This plate is one side of a tracked robot's frame. Datum: mid-length, floor level, outer face; x forward, z up, mm.

- Deck: underside at z 111.5; M3 screws at x ±34, ±64, 11 inboard. Accessory nuts, 6.4 over corners, at x ±41, ±57.5, 15.5 inboard.
- Gearmotor, inboard: axis x 0, z 89; boss 7; M3 threads 17 apart, vertically.
- Idlers: M4, adjustable from x ±117.5 to ±120.5, z 58.5.
- Three arm pivots: x -78.5, -17, 44.5, z 47. A 5.96 bush turns in each, with a 12 mm thrust bearing on both faces.
- Spring loops: 36.9 ahead of and 19 above each pivot, 3 outboard; up to 20 N: 16 down, 11 rearward, 4 outboard.
- Each arm's stop tab crosses the plate, at rest 12–14 behind and 12–17 below its pivot. Stop it there and after 30° rearward (rear arm 26°).
- Wheel load 43 N, 26 outboard.
- Floor clearance 15; length under 290; 2,000 a year.

I fold this from one 2 mm sheet of 5052, which bends at a 2 mm radius. A turret punch cuts it, because the same set-up can lance the spring hooks out of the plate and save three anchors with their screws.

Each hook is 3 mm wide and leans away from the pull, so the loop slides toward its root. At full lift the loop pulls 16 N down and 11 N rearward, about 5 mm up the hook, which sees 16 × 5 / 3 + 11 × 5 / 2 = 54 MPa.

The pivot holes are reamed to 6 mm, since a bush turns in them. The lower edge does the stopping: behind each pivot a fin holds the arm at rest, and the belly's edge catches the tab at full lift. The fins end 29 mm above the floor.

Two flanges, each 49 mm long, carry the deck, with 7 mm notches where accessory nuts would foul them. The idler holes are slots. Windows lighten the web, and the whole plate is 256 mm long.

The part in FreeCAD (millimetres):

```python
"""Right side plate."""

import math

import FreeCAD as App
import Part
from FreeCAD import Vector

SHEET = 2  # deck, side plates, arms and discs
BEND_R = 2
M3_CLEAR, M4_CLEAR = 3.4, 4.5
DECK_Z = 113.5
DECK_SCREW_XS, DECK_SCREW_Y = (-64, -34, 34, 64), 64.5
QUARTER_HOLES = [(92, 62.5), (34.5, 35), (34.5, 42.5), (41, 47), (57.5, 47), (65, 42.5), (65, 35), (41, 60), (57.5, 60)]  # in all four quarters
PLATE_Y = 75.5  # outer face
FLANGE_Z, FLANGE_W, FLANGE_X = DECK_Z - SHEET, 16, (25, 74)
FLANGE_NOTCH = 7  # room for a nut under each accessory hole that a flange would cover
FLANGE_NOTCHES = [(s * x, y) for x, y in QUARTER_HOLES for s in (-1, 1) if x < FLANGE_X[1] and y + FLANGE_NOTCH / 2 > PLATE_Y - FLANGE_W]
SHOULDER_Z, NOTCH_X, NOTCH_Z = 106.5, 22, 103
SPROCKET_Z = 89
IDLER_Z = 58.5
NOSE_X = 116.5
IDLER_SLOT = (117.5, 120.5)  # under the large washers: the two idlers tension the track, by more than a link in all
PIVOT_X, PIVOT_PITCH, PIVOT_Z = -78.5, 61.5, 47
PIVOT_XS = [PIVOT_X + k * PIVOT_PITCH for k in range(3)]
FLANK_ARCS = [(NOSE_X, IDLER_Z, 11.5), (103.5, 60, 24), (116, 134.5, -50)]  # centre and radius; negative is hollow
HOLLOW_R, CHIN_ARC = 19, (91, -3.5, -55)  # the belly between the pivots, and ahead of them
LIGHTNING = [(30, 82), (40, 84.5), (54.5, 81), (60.5, 85.5), (80.5, 75.5), (63, 94.5), (45, 95), (32.5, 90)]
ARC_SLOT_R, ARC_SLOT_W, ARC_SLOT_ANGLES = 15.5, 6.5, (85, 28)  # about each pivot: start and span
SPARE_MOTOR_HOLES = [(15.5, 2), (11.5, -5)]  # from the sprocket's axis, on both sides
KNUCKLE_R = 1.6
TREAD = 2.3
WHEEL_D = 38
AXLE_Z = TREAD + KNUCKLE_R + WHEEL_D / 2
ARM_L, ARM_EYE_L, ARM_ANGLE = 24.5, 16.5, 138
ARM_HUB_R = 9.2
ARM_FOOT_R = 5.5
ARM_LEAN = math.degrees(math.acos((PIVOT_Z - AXLE_Z) / ARM_L))  # all three arms trail alike, and their springs hold them on the rebound stops
ARM_LIFT, REAR_LIFT = 30, 26  # from there to the bump stops; the rear arm's comes sooner, and keeps its wheel off the idler
ARM_LIFTS = (REAR_LIFT, ARM_LIFT, ARM_LIFT)
ARM_BACK = 180 + math.degrees(math.asin((ARM_HUB_R - ARM_FOOT_R) / ARM_L))  # the way that the lower leg's rear edge faces
THRUST_BORE = 6
PIVOT_BORE = THRUST_BORE
STOP_W = 5
STOP_ROOT = 10
STOP_DOWN = 14.5
STOP_R = 2  # the fin's tip and root
REAR_STOP_MOUTH, REAR_FIN_BLEND = (-103, 44, STOP_R), (-73.5, 27.5, -12)
TAB_W = 3
TAB_OFFSET = BEND_R + SHEET / 2  # from the start of the bend to the middle of the tab
ARM_TAB_ROOT = 5.2
ARM_TAB_ANGLE = -18
ANCHOR_R, ANCHOR_H = 41.5, 3  # the loop on the side plate: from the pivot, and off the plate
LANCE_L, LANCE_RISE = 7.5, 50  # a hook: it leans away from the pull, which draws the loop toward its root
BOSS_D = 7
MOTOR_SCREWS = 17


def polar(r, angle, about=(0, 0)):
    return about[0] + r * math.cos(math.radians(angle)), about[1] + r * math.sin(math.radians(angle))


def bearing_to(a, b):
    return math.degrees(math.atan2(b[1] - a[1], b[0] - a[0]))


def tangent_way(a, b):
    """The outward normal of the tangent from arc a to arc b."""
    return bearing_to(a, b) - 90 + math.degrees(math.asin((a[2] - b[2]) / math.dist(a[:2], b[:2])))


def arc_edge(centre, r, start, span):
    return Part.Arc(*(Vector(*polar(r, start + span * k / 2, centre), 0) for k in range(3))).toShape()


def tangent_face(arcs):
    """The face inside arcs (x, y, radius) that are joined by their tangents, counter-clockwise; radius 0 is a corner."""
    ways = [tangent_way(a, b) for a, b in zip(arcs, arcs[1:] + arcs[:1])]
    edges = []
    for a, b, before, after in zip(arcs, arcs[1:] + arcs[:1], ways[-1:] + ways, ways):
        if a[2]:
            turn = (after - before) % 360 if a[2] > 0 else -((before - after) % 360)
            edges.append(arc_edge(a, a[2], before, turn))
        edges.append(Part.LineSegment(Vector(*polar(a[2], after, a), 0), Vector(*polar(b[2], after, b), 0)).toShape())
    return Part.Face(Part.Wire(edges))


def rounded(corners):
    """The face inside corners (x, y, radius), counter-clockwise."""
    arcs = []
    for a, b, c in zip(corners[-1:] + corners, corners, corners[1:] + corners[:1]):
        turn = (bearing_to(b, c) - bearing_to(a, b) + 180) % 360 - 180
        r = math.copysign(b[2], turn)
        arcs.append((*polar(r / math.cos(math.radians(turn / 2)), bearing_to(a, b) + turn / 2 + 90, b), r))
    return tangent_face(arcs)


def arc_slot(centre, r, start, span, width):
    end = start + span
    return Part.Face(Part.Wire([
        arc_edge(centre, r + width / 2, start, span),
        arc_edge(polar(r, end, centre), width / 2, end, 180),
        arc_edge(centre, r - width / 2, end, -span),
        arc_edge(polar(r, start, centre), width / 2, start + 180, 180),
    ]))


def stop_spot(x, lift, back, down):
    """A point by the pivot at x: so far from it toward the lower leg's rear and down along the leg, with the arm lifted by that angle."""
    way = ARM_BACK - ARM_LEAN - lift
    return polar(down, way + 90, polar(back, way, (x, PIVOT_Z)))


def stop_arcs(k, hollow):
    """The belly behind pivot k: a hollow, the bump stop's straight edge, and the fin whose rear edge is the rebound stop."""
    x, lift, inner, top = PIVOT_XS[k], ARM_LIFTS[k], STOP_ROOT + BEND_R, STOP_DOWN - STOP_W / 2
    root = (top + STOP_R + (inner + STOP_R) * math.sin(math.radians(-lift))) / math.cos(math.radians(lift))
    return [(*stop_spot(x, lift, inner + SHEET + 0.5, top + hollow), -hollow), (*stop_spot(x, 0, inner + STOP_R, root), -STOP_R),
            (*stop_spot(x, 0, inner - STOP_R, top + STOP_W - 1), STOP_R)]


BELLY_ARCS = [REAR_STOP_MOUTH, *stop_arcs(0, STOP_R), REAR_FIN_BLEND, *stop_arcs(1, HOLLOW_R), *stop_arcs(2, HOLLOW_R), CHIN_ARC]
ARM_EYE = polar(ARM_EYE_L, ARM_ANGLE - 90)
ARM_POST = polar(ARM_TAB_ROOT + TAB_OFFSET, ARM_TAB_ANGLE, ARM_EYE)
ANCHOR = polar(ANCHOR_R, bearing_to((0, 0), ARM_POST))  # the spring pulls the arm toward plumb, which lies beyond the rebound stop
ANCHOR_ROOTS = [(x + ANCHOR[0] - (ANCHOR_H + SHEET / 2) / math.tan(math.radians(LANCE_RISE)), PIVOT_Z + ANCHOR[1]) for x in PIVOT_XS]


def side_plate_web(bore=PIVOT_BORE):
    """The upright part, as far as the bend."""
    top, (inner, outer) = FLANGE_Z - SHEET - BEND_R, FLANGE_X
    front = [*FLANK_ARCS, (outer, SHOULDER_Z, 0), (outer, top, 0), (inner, top, 0), (inner, SHOULDER_Z, 0), (NOTCH_X, NOTCH_Z, 0)]
    outline = tangent_face([*BELLY_ARCS, *front, *[(-x, z, r) for x, z, r in reversed(front)]])
    window = rounded([(x, z, 0.3) for x, z in LIGHTNING])
    openings = [window, window.mirror(Vector(0, 0, 0), Vector(1, 0, 0))]
    for x in (-IDLER_SLOT[1], IDLER_SLOT[0]):
        openings.append(tangent_face([(x, IDLER_Z, M4_CLEAR / 2), (x + IDLER_SLOT[1] - IDLER_SLOT[0], IDLER_Z, M4_CLEAR / 2)]))
    holes = []
    for x in PIVOT_XS:
        holes.append((x, PIVOT_Z, bore / 2))
        openings.append(arc_slot((x, PIVOT_Z), ARC_SLOT_R, *ARC_SLOT_ANGLES, ARC_SLOT_W))
    holes.append((0, SPROCKET_Z, BOSS_D / 2 + 0.1))
    for x, z in [(0, -MOTOR_SCREWS / 2), (0, MOTOR_SCREWS / 2), *[(s * x, z) for x, z in SPARE_MOTOR_HOLES for s in (-1, 1)]]:
        holes.append((x, SPROCKET_Z + z, M3_CLEAR / 2))
    thickness = Vector(0, 0, SHEET)
    cutters = [face.extrude(thickness) for face in openings]
    cutters += [Part.makeCylinder(r, SHEET, Vector(x, z, 0)) for x, z, r in holes]
    flat = outline.extrude(thickness).cut(cutters)
    return flat.rotated(Vector(0, 0, 0), Vector(1, 0, 0), 90).translated(Vector(0, SHEET, 0))


def lance_section():
    """The tab that rises from the sheet's middle plane at the origin."""
    mitre, (x, y) = SHEET / 2 * math.tan(math.radians(LANCE_RISE / 2)), polar(SHEET / 2, LANCE_RISE + 90)
    tip = polar(LANCE_L, LANCE_RISE)
    return rounded([(-SHEET, -SHEET / 2, 0), (mitre, -SHEET / 2, SHEET / 2), (tip[0] - x, tip[1] - y, 0), (tip[0] + x, tip[1] + y, 0), (-mitre, SHEET / 2, 0), (-SHEET, SHEET / 2, 0)])


def flange(start):
    """The bend and the flat on top of the web, from x = start."""
    outside = BEND_R + SHEET
    centre = (outside, FLANGE_Z - outside)

    def bend(r, angle):
        return Vector(start, *polar(r, angle, centre))

    corners = [bend(outside, 90), Vector(start, FLANGE_W, FLANGE_Z), Vector(start, FLANGE_W, FLANGE_Z - SHEET), bend(BEND_R, 90)]
    profile = Part.Wire([
        Part.Arc(bend(outside, 180), bend(outside, 135), bend(outside, 90)).toShape(),
        *[Part.LineSegment(a, b).toShape() for a, b in zip(corners, corners[1:])],
        Part.Arc(bend(BEND_R, 90), bend(BEND_R, 135), bend(BEND_R, 180)).toShape(),
        Part.LineSegment(bend(BEND_R, 180), bend(outside, 180)).toShape(),
    ])
    return Part.Face(profile).extrude(Vector(FLANGE_X[1] - FLANGE_X[0], 0, 0))


lance = lance_section().extrude(Vector(0, 0, TAB_W)).translated(Vector(0, 0, -TAB_W / 2))
lance = lance.rotated(Vector(0, 0, 0), Vector(1, 0, 0), 180)

plate = side_plate_web()
plate = plate.cut([Part.makeBox(LANCE_L, 2 * SHEET, TAB_W, Vector(x, -SHEET, z - TAB_W / 2)) for x, z in ANCHOR_ROOTS])
lances = [lance.translated(Vector(x, SHEET / 2, z)) for x, z in ANCHOR_ROOTS]
flanges = [flange(start) for start in (-FLANGE_X[1], FLANGE_X[0])]
plate = plate.fuse(lances + flanges).removeSplitter()

holes = [Part.makeCylinder(M3_CLEAR / 2, SHEET, Vector(x, PLATE_Y - DECK_SCREW_Y, FLANGE_Z - SHEET)) for x in DECK_SCREW_XS]
holes += [Part.makeCylinder(FLANGE_NOTCH / 2, SHEET, Vector(x, PLATE_Y - y, FLANGE_Z - SHEET)) for x, y in FLANGE_NOTCHES]

result = plate.cut(holes).removeSplitter()
Part.show(result)
```
